Dust must stay out of a control cabinet whose door closes flush with its 2 mm sheet wall. The part wanted carries the door's gasket from inside the wall. Datum: the wall's outer face, and the door line in the middle of the gap, 471 wide and 834 high, with one upper corner cut off from 219 along the top to 622.5 up the lock side. The wall's opening lies 1.5 mm outside that line. The door's folded edge ends 15 mm behind the outer face and must sink 2 mm into a foam gasket, 12 wide and 6 thick, centred 2.5 mm inside the line. A lock tongue turns behind the part, 21 mm from the outer face; its tip reaches 3 mm beyond the line. Hinge screws sit 29 mm outside the line. 150 a year.

The gasket's free face must lie 13 mm deep and its back 19, while the tongue bears at 21. Between them is room for exactly one 2 mm sheet, so the frame is a shallow tray of DC01, laser-cut with the door's five-sided shape.

Its five outer edges are folded 19 mm toward the wall and welded to its inside. The folds stand 10 mm outside the door line, clear of both the opening and the hinge screws, and they stiffen the rim against the tongue.

At each of the five corners the neighbouring bends stop short of each other. Folds no longer than their bends would leave a slot 2.3 to 3.5 mm wide and 17 high, which leads from the door's gap round the gasket into the cabinet. Above the bends the folds therefore run on until their inner edges are less than 0.2 mm apart: each end by 2.4 mm at the three square corners, 1.1 at the blunt corner on top and 1.3 at the one on the lock side. These corners are then welded shut, together with the relief, 2 mm high, that stays open between the bends. The seam along the wall is closed all round, with sealant wherever the weld is interrupted.

The door's own folds stop short at its corners in the same way. There they leave slots as wide, and 11 mm high above the gasket, through which dust would still get in. The door's designer is asked to lengthen them above their bends by the same amounts, and to have those corners welded shut too.

The window is cut 16 mm inside the line. That leaves a flat lip which holds the gasket's full width and overlaps the tongue by 19 mm. The window's corners have 4 mm radii.

The model, in build123d:

```python
"""Near frame."""

import math
from functools import cache
from build123d import *

SKIN = 2
HALF_W = 235
SLOPE = 40
DOOR_X = (364, 835)
DOOR_Z = (148, 982)
DOOR_KNEE_X = 583
FRAME_OUT = 10
FRAME_IN = 16
FRAME_DEEP = 21
WELD_GAP = 0.1  # off each fold's end, where two meet at a corner
WAYS = {"+X": (1, 0, 0), "-X": (-1, 0, 0), "+Y": (0, 1, 0), "-Y": (0, -1, 0), "+Z": (0, 0, 1), "-Z": (0, 0, -1)}
CUT = Mode.SUBTRACT


def across(axis, level):
    return {"X": Plane.YZ.offset(level), "Y": Plane.XZ.offset(-level), "Z": Plane.XY.offset(level)}[axis]


def outline(points):
    """A closed sketch through corners (u, v), or (u, v, radius)."""
    if sum(a[0] * b[1] - a[1] * b[0] for a, b in zip(points, [*points[1:], points[0]])) < 0:
        points = points[::-1]
    with BuildSketch() as shape:
        Polygon(*[p[:2] for p in points], align=None)
        for u, v, radius in (p for p in points if len(p) > 2 and p[2]):
            fillet(shape.vertices().sort_by_distance((u, v, 0))[0], radius)
    return shape.sketch


def prism(axis, sketch, start, end, mode=Mode.ADD, taper=0):
    """Extrudes the sketch along an axis, or along the normal of a plane."""
    plane, way = (across(axis, start), Vector(WAYS["+" + axis])) if isinstance(axis, str) else (axis.offset(start), axis.z_dir)
    extrude(plane * sketch, amount=abs(end - start), dir=way * math.copysign(1, end - start), taper=taper, mode=mode)


def bent(points, t):
    """The section of a bent sheet, inside radius t. The points are the corners of its right-hand face."""
    points = [Vector(p) for p in points]
    ways = [(b - a).normalized() for a, b in zip(points, points[1:])]
    left = lambda way: Vector(-way.Y, way.X)
    with BuildSketch() as section:
        with BuildLine():
            for depth in (0, t):
                last = points[0] + left(ways[0]) * depth
                for corner, a, b in zip(points[1:], ways, ways[1:]):
                    turn = math.atan2(a.cross(b).Z, a.dot(b))
                    radius = 2 * t if turn > 0 else -t
                    centre = corner - a * (radius * math.tan(turn / 2)) + left(a) * radius
                    arc = [centre + left(way) * (depth - radius) for way in (a, (a + b).normalized(), b)]
                    if (arc[0] - last).length > 0.001:
                        Line(last, arc[0])
                    ThreePointArc(*arc)
                    last = arc[2]
                Line(last, points[-1] + left(ways[-1]) * depth)
            for end, way in ((points[0], ways[0]), (points[-1], ways[-1])):
                Line(end, end + left(way) * t)
        make_face()
    return section.sketch


def flange(start, end, along, up, high, t):
    """Folds a square flange up from a sheet that lies along, and ends 2 t short of, the corner from start to end."""
    plane = Plane(start, x_dir=-Vector(along), z_dir=Vector(up).cross(Vector(along)))
    prism(plane, bent([(-2 * t, 0), (0, 0), (0, high)], t), 0, (Vector(end) - Vector(start)).dot(plane.z_dir))


def grown(points, by):
    """A counter-clockwise polygon with its sides moved outward."""
    points = [Vector(p) for p in points]
    normals = [(b - a).normalized().cross(Vector(0, 0, 1)) for a, b in zip(points, points[1:] + points[:1])]
    return [tuple(p + (a + b) * (by / (1 + a.dot(b))))[:2] for p, a, b in zip(points, normals[-1:] + normals, normals)]


FALL = math.tan(math.radians(SLOPE))
DOOR_POINTS = [(DOOR_X[0], DOOR_Z[0]), (DOOR_X[1], DOOR_Z[0]), (DOOR_X[1], DOOR_Z[1] - (DOOR_X[1] - DOOR_KNEE_X) * FALL), (DOOR_KNEE_X, DOOR_Z[1]), (DOOR_X[0], DOOR_Z[1])]


def tray(beyond, y, side, high):
    """A sheet of the door's outline, grown by beyond, with its five edges folded toward that side."""
    face = grown(DOOR_POINTS, beyond - 2 * SKIN)
    prism("Y", outline(face), y, y + side * SKIN)
    for a, b in zip(face, face[1:] + face[:1]):
        a, b = Vector(a[0], y, a[1]), Vector(b[0], y, b[1])
        way = (b - a).normalized()
        inward = way.cross(Vector(0, 1, 0))
        flange(a + way * 0.5 - inward * 2 * SKIN, b - way * 0.5 - inward * 2 * SKIN, inward, (0, side, 0), high, SKIN)
    # Above their bends the folds run on until their inner edges almost meet, so that a weld closes each corner
    inner = [Vector(p) for p in grown(DOOR_POINTS, beyond - SKIN)]
    for a, b in zip(inner, inner[1:] + inner[:1]):
        way = (b - a).normalized()
        a, b, out = a + way * WELD_GAP, b - way * WELD_GAP, way.cross(Vector(0, 0, 1)) * SKIN
        prism("Y", outline([tuple(p)[:2] for p in (a, b, b + out, a + out)]), y + side * 2 * SKIN, y + side * high)


@cache
def make_near_frame():
    """Welded inside the wall, with its corners and the seam closed all round. The door shuts on its gasket, and the tongue turns behind it.
    The wall's outer face is at y = -235, and the cabinet's inside lies toward +y. The door line's lower corner on the hinge side is at x = 364, z = 148."""
    with BuildPart() as frame:
        tray(FRAME_OUT, FRAME_DEEP - HALF_W, -1, FRAME_DEEP - SKIN)
        prism("Y", outline([(*point, 4) for point in grown(DOOR_POINTS, -FRAME_IN)]), -HALF_W, 0, CUT)
    return frame.part


result = make_near_frame()
```
